This part joins a robot's arm tube to a joint housing; one sits at each end of the tube. Heights are from the shoulder inside the housing's port.

- Port: 100 mm bore, free to 5 below the shoulder. Its lip is 108 outside and ends at 8. Ten M4 screws come in radially at 4, every 36° from 18°. Six 3 × 10 mm spring pins come in at 3.5, on 9, 63, 135, 189, 243 and 297°; to part the joint they are driven inward, and a second set must then fit.
- Tube: starts at 11, with an 83 mm bore for 31 mm. Four M4 screws at 17, from 48° every 90°.
- A loose cover ring is held by two opposite M3 screws at 20.5: on 102° at one end of the arm, 174° at the other. It doesn't seal.

Cables need a 40 mm way. Bending reaches 204 N m. Inside must stay dust- and splash-proof. 1,000 a year.

Since the cover ring lets water past, holes in the spigot must not reach the inside. That sets the part's thickest section: a 99.92 mm spigot with a 19 mm wall. A pin hole is 16.5 mm deep, enough for a spent pin behind a new one, and its drill point still leaves 1.6 mm. The M4 threads are blind too.

Blind holes alone don't keep water out: the spigot has a gap of (100 - 99.92) / 2 = 0.04 mm all round in the port, through which it would creep to the inside. So before the spigot goes in, a 2 mm bead of neutral-cure silicone sealant is laid all round the port's bore, 2 to 4 below the shoulder. The spigot ends at 3 below, and presses its 1 mm chamfer into the bead, clear of all holes. A coat on the spigot would be wiped back over the holes by the port's lip. The bead has a day to cure before the arm meets water, and is cleaned off and laid anew each time the joint has been parted.

A 106 mm flange, 3 thick, stops on the port's lip and carries the tube's end. Beyond it a seat of 82.9 mm, 30 long, is bonded into the tube. At 204 N m the glue sees about 204,000 / (π × 41.45² × 30) = 1.3 MPa, and four M4 screws back it up. These holes and those for the M3 screws go through, so the screws need sealing thread locker.

Both pairs of M3 holes are drilled in every piece, so one part serves either end. It is turned from 6061-T6, with a bore of 61.9 mm or more for the cables.

The model, in build123d:

```python
"""Upper arm end."""

from math import pi
from types import SimpleNamespace
from build123d import *

BOND = 0.1  # play of a bonded seat
BREAK = 0.3  # broken edge
SPOT = 1  # depth of a spot face on a casting
PITCH = {2: 0.4, 2.5: 0.45, 3: 0.5, 4: 0.7, 5: 0.8, 6: 1, 8: 1.25, 12: 1.75}
MODULE_SIZES = dict(  # (J1 to J3, J4 to J6)
    name=("Large", "Small"),
    dia=(120, 76), nose=(66, 45),  # housing, and its end at the output
    port_d=(117, 74), port=(66, 50),  # side port, and its shoulder
    rim=(45, 31.5), slant=(15, 11),  # the cap's seat: height on the axis, angle
    crease_z=(-24, -22), crease_r=(65, 54),  # the arched step above the output
    cap_top=(82, 60), cap_round=(8, 5), well=(7.4, 6.4),
    seam=(8.5, 7.5), band_d=(118, 75.4), band_bore=(112.2, 70.9),  # rubber band between two links, as moulded
    wall=(4.5, 3.5), cap_wall=(2.5, 2), pocket=(46, 29), window=(56, 36),  # walls; the port's floor and cable window
    lip_d=(108, 67), spigot_d=(100, 62), reach=(5, 5.5), ring_bore=(112.6, 70.5),  # a port takes the next output flange
    screw=(4, 3), port_screws=(10, 8), port_screw=(12, 8), output_screw=(25, 20), gear_screws=(12, 8), gear_screw=(45, 30),
    seam_dowel=((3, 10), (2.5, 6)), dowel_angles=((9, 63, 135, 189, 243, 297), (56, 191, 304)),  # unevenly spaced, so that a seam closes one way only
    frame=(25, 14), gear_d=(110, 70), gear_pcd=(102, 64), pitch_d=(63.5, 35.6), flex_wall=(0.8, 0.5), brim=(3, 2.5),  # strain wave unit
    spline_d=(85, 50), spline_w=(10, 6), output_pcd=(77, 44), output_thread=(8, 6), cam_w=(7, 4),
    race_d=(88, 53), race_w=(20, 14), roller=(3, 2),  # crossed roller bearing
    cord=(1.5, 1), front_oring=(67, 37), rear_oring=(91, 55),
    shaft_d=(30, 17), shaft_bore=(21, 11), hub_d=(28, 16), flat=(12.8, 7.2), tip_d=(25, 14), shoulder_d=(33, 19),  # motor shaft
    clip=(1.5, 1), clip_groove=(26.6, 15.2), ramp=(0.4, 0.2),  # DIN 471; rise of the cones that lead bearings and seal on
    stop_ring=((2.18, 0.64), (1.4, 0.46)), stop_groove=((28.9, 0.8), (16.3, 0.6)),  # spiral ring before the front bearing: wall and thickness; its groove
    bearing=("6806", "6803"), bearing_d=(42, 26), bearing_w=(7, 5), land_d=(33.8, 19.9), web_bore=(35, 21), wave=(2, 1.4),
    seal_d=(37, 23), tip_seal_d=(32, 20), seal_w=(4, 3),  # lip seals
    plate=(7, 4), boss_d=(58, 36), boss=(2, 2.5), seal_hub=(43, 26.4),  # front plate
    retainer=(3.04, 1.9), retainer_pcd=(50, 30.8), retainer_screw=((3, 12), (2, 8)),
    cartridge_screw=((2.5, 8), (2, 4)), cartridge_sink=(4, 2.5), stack_dowel=((3, 20), (2.5, 12)),  # they close and clock the motor cartridge
    carrier_d=(91, 55), carrier_flange=(6, 3), back_wall=(8, 5), ledge=(13, 8),  # motor carrier, and the housing's ledge for it
    stator_d=(85, 50), stack=(23, 14), coil=(5.5, 4), stator_rim=(2.2, 1.6), gap_d=(63, 35), rotor_bore=(51, 26), stack_z=(-15, -10),
    play=(0.08, 0.05),  # of the turned spigots in ports and housings
    shrink=(0.09, 0.08), tube_tight=(0.04, 0.03),  # interference of the stator, which lasts at 80 C, and of the cable tube
    coil_r=(37, 21.5), lead_hole=(7, 4.5), lead_slot=(12, 8), lead_angle=(210, 225),  # the motor's coils, and their leads' way between two gear screws
    star_r=(33, 18.5), star_root=(19, 13), tooth=((7, 2.6), (3.4, 2)), tooth_round=(4, 2), friction_d=(38, 26),  # brake wheel and its friction washers
    clutch_sheet=(0.5, 0.35), clutch_free=(1.4, 0.8), clutch_fitted=(1, 0.5),  # the disc spring that presses them
    brake=("Large brake", "Brake"), pin_tail=(5, 3), pin_shank=(7, 4), pin_collar=(13, 8), pin_stub=(4, 3),  # brake pin
    pin_reach=(5, 2), bush_d=(8, 5), bush_head=(11, 7), bush_tight=(0.035, 0.03),  # its tail's end below the carrier's back, and its bush
    spring_d=(8.5, 5.5), spring_wire=(0.5, 0.3), spring_free=(9.5, 9), spring_coils=(3.5, 4.5),  # 1.95 (0.65) N on the lifted pin, 1.07 (0.32) N on the dropped one
    solenoid_d=(16, 12), solenoid_top=(25, 22.5), solenoid_feet=(23, 19), pole=(21.5, 19.5), plunger_d=(7, 4.5),
    disc_d=(56, 28), pole_pairs=(64, 32), post_r=(38.5, 22.5), reader_post=(15, 14),  # code discs, and the reading board's standoffs
    tube_d=(19.05, 9.525), tube_wall=(1.6, 1.6), tube_seat=(18.5, 9),  # cable tube
    tube_bearing=("ET2418", "MR128"), tube_journal=(18, 8), tube_bearing_d=(24, 12), tube_bearing_w=(4, 3.5),  # its rear bearing
    loom_d=(3.8, 3),  # bore of the grommets that grip a loom at both ends of the tube
    pillar=(3, 2.5), pillar_r=(51, 31), pillar_h=(60, 46), post_h=(20, 14), board_r=(54.5, 34), notch=(9, 6),  # drive board
    port_plug=((21, -1), (12, 9)), tube_plug=((-38, -6), (-16, -6)), motor_plug=((-13, -25), (-11.5, -15.5)), brake_plug=((-9, 37), (-21, 17)),  # its sockets
    encoder_plug=((30, 24), (15.5, 18.5)), spare_plug=((-31, 8.5), (-23.5, 4)), reader_plug=(36, 18.5),
)
BOARD = 1.6
STAR = 1.9
STAR_LIFT = 4.1
FRICTION = 1
DISC = 4
DISC_LIP = 0.6
TUBE_FLAT = 0.25
READ_CHIP = 0.9
READ_GAP = 0.4
POLE_WIDTH, TRACK_GAP = 1.28, 3.6  # of the iC-MU's master track, and from it to the nonius track


def module(column):
    """One column of sizes, with the levels along the axis that follow from them."""
    j = SimpleNamespace(**{key: pair[column] for key, pair in MODULE_SIZES.items()})
    j.lip = j.seam - 0.5
    j.face_z = -j.nose - j.seam - j.reach
    j.tip_seal_z = -j.nose - 1.5 - j.seal_w
    j.tube_z = j.tip_seal_z - 1
    j.race_z = -j.nose + j.spline_w
    j.output_head_z = j.race_z + j.output_thread - 1 - j.output_screw
    j.cam_z = j.race_z - 0.3 - j.cam_w
    j.hub_z = j.race_z + 3
    j.gear_head_z = j.race_z + j.screw / 2
    j.brim_z = j.race_z + j.race_w + 1
    j.plate_z = j.brim_z + j.brim
    j.carrier_z = j.plate_z + j.plate
    j.retainer_z = j.carrier_z + j.boss
    j.front_bearing_z = j.retainer_z - j.bearing_w
    j.seal_z = j.front_bearing_z - 1.2 - j.seal_w
    j.seat_z = j.carrier_z + j.carrier_flange
    j.ledge_z = j.seat_z + j.ledge
    j.stack_top = j.stack_z + j.stack
    j.wall_z = j.stack_top + j.back_wall
    j.back_z = j.wall_z + j.back_wall
    j.star_z = j.back_z + STAR_LIFT
    j.clutch_z = j.star_z - FRICTION
    j.clutch_spring_z = j.star_z + STAR + FRICTION
    j.rear_clip_z = j.clutch_spring_z + j.clutch_fitted
    j.motor_disc_z = j.rear_clip_z + j.clip
    j.shaft_end = j.motor_disc_z + DISC
    j.tube_bearing_z = j.shaft_end - j.tube_bearing_w
    j.reader_z = j.shaft_end + READ_GAP + READ_CHIP
    j.post_z = j.reader_z - j.reader_post
    j.sensor_r = j.pole_pairs * POLE_WIDTH / pi - TRACK_GAP / 2
    j.output_disc_z = j.reader_z + BOARD + READ_CHIP + READ_GAP
    j.tube_end = j.output_disc_z + DISC - DISC_LIP
    j.tube_bore = j.tube_d - 2 * j.tube_wall
    j.tube_flat = j.tube_journal / 2 - TUBE_FLAT
    j.brim_bore = j.rear_oring - 2
    j.pillar_z = j.ledge_z - SPOT
    j.board_z = j.pillar_z + j.pillar_h
    j.pin_r = j.star_r + 0.5 + j.pin_shank / 2
    j.stop_groove_z = j.front_bearing_z - j.stop_ring[1] - 0.04
    j.spigot_thread = 2.25 * j.screw + 0.25
    return j


LARGE = module(0)
UPPER_SEAT = 83
TUBE_LAP = 30
UPPER_END = 11
END_WALL = 6.5
UPPER_SPIGOT_WALL = 19  # room for blind holes; a bead of silicone in the port's bore seals the spigot's inner end
UPPER_SCREW_Z = 6
COLLAR_SCREW_Z = 12
COLLAR_ANGLES = (102, 174)
DOWN = (Align.CENTER, Align.CENTER, Align.MAX)
CUT = Mode.SUBTRACT


def spaced(count, start=0):
    return [start + k * 360 / count for k in range(count)]


def between(count):
    return spaced(count, 180 / count)


def around(r, angles, z):
    """Places on a cylinder, facing outward."""
    return [Rot(Z=a) * Pos(r, 0, z) * Rot(Y=90) for a in angles]


def chamfered(corners):
    """An outline from corners (r, z), or (r, z, chamfer)."""
    points = []
    for k, corner in enumerate(corners):
        here = Vector(corner[:2])
        if len(corner) == 2:
            points.append(here)
        else:
            points += [here + (Vector(other[:2]) - here).normalized() * corner[2] for other in (corners[k - 1], corners[(k + 1) % len(corners)])]
    return [(p.X, p.Y) for p in points]


def turn(corners, at=Location(), mode=Mode.ADD):
    """Revolves a half section about the z of a place."""
    with BuildSketch(Plane(at * Plane.XZ.location)) as half:
        Polygon(*chamfered(corners), align=None)
    return revolve(half.sketch, at.z_axis, mode=mode)


def drill(places, dia, depth):
    with Locations(*places):
        Cylinder(dia / 2, depth, align=DOWN, mode=CUT)


def tap_blind(places, size, depth):
    """A thread, and its core hole three pitches deeper."""
    drill(places, size, depth)
    drill(places, size - PITCH[size], depth + 3 * PITCH[size])


def seam_dowels(j, socket=Location(), dia=0):
    """Radial spring dowels, 1.5 diameters from the lip's edge: they clock a seam, and take its torque and tilting moment in shear."""
    return [socket * place for place in around((dia or j.lip_d) / 2, j.dowel_angles, j.lip - 1.5 * j.seam_dowel[0])]


def dowel_seat(j):
    """To part a seam its dowels are driven on into the spigot, which has room for a second set behind them."""
    return 2 * j.seam_dowel[1] - (j.lip_d - j.spigot_d) / 2 + 0.5


def drill_spigot(j, socket=Location()):
    r, floor = j.seam_dowel[0] / 2, -dowel_seat(j)
    for place in seam_dowels(j, socket, j.spigot_d):
        turn([(0, floor - 0.6 * r), (r, floor), (r, 0), (0, 0)], place, CUT)


def spigot_threads(j, socket=Location()):
    return [socket * place for place in around(j.spigot_d / 2, between(j.port_screws), j.lip / 2)]


def tube_end_corners(j, start, seat, flange_d, wall):
    """From the port's shoulder outward: spigot, stop, flange, and the seat that is bonded into the tube."""
    bore, spigot, r, end = seat / 2 - END_WALL, (j.spigot_d - j.play) / 2, (seat - BOND) / 2, start + TUBE_LAP
    step = [(j.lip_d / 2, j.lip), (j.lip_d / 2, j.seam), (flange_d / 2, j.seam, BREAK)] if flange_d > j.lip_d else [(flange_d / 2, j.lip, BREAK)]
    throat = [(bore, start), (spigot - wall, start), (spigot - wall, -3, 1)]
    return [(spigot, -3, 1), (spigot, j.lip), *step, (flange_d / 2, start, BREAK), (r, start), (r, end, 1), (bore, end, 1), *throat]


UPPER_END_CORNERS = tube_end_corners(LARGE, UPPER_END, UPPER_SEAT, LARGE.lip_d - 2, UPPER_SPIGOT_WALL)


def upper_tube_screws(r):
    return around(r, spaced(4, sum(COLLAR_ANGLES) / 2), UPPER_END + UPPER_SCREW_Z)


def collar_screws(r, angle):
    return around(r, spaced(2, angle), LARGE.seam + COLLAR_SCREW_Z)


with BuildPart() as end:
    turn(UPPER_END_CORNERS)
    tap_blind(spigot_threads(LARGE), LARGE.screw, LARGE.spigot_thread)
    drill(upper_tube_screws(UPPER_SEAT / 2), 4, END_WALL + 1)
    drill_spigot(LARGE)
    for angle in COLLAR_ANGLES:
        drill(collar_screws(UPPER_SEAT / 2, angle), 3, END_WALL + 1)

result = end.part
```
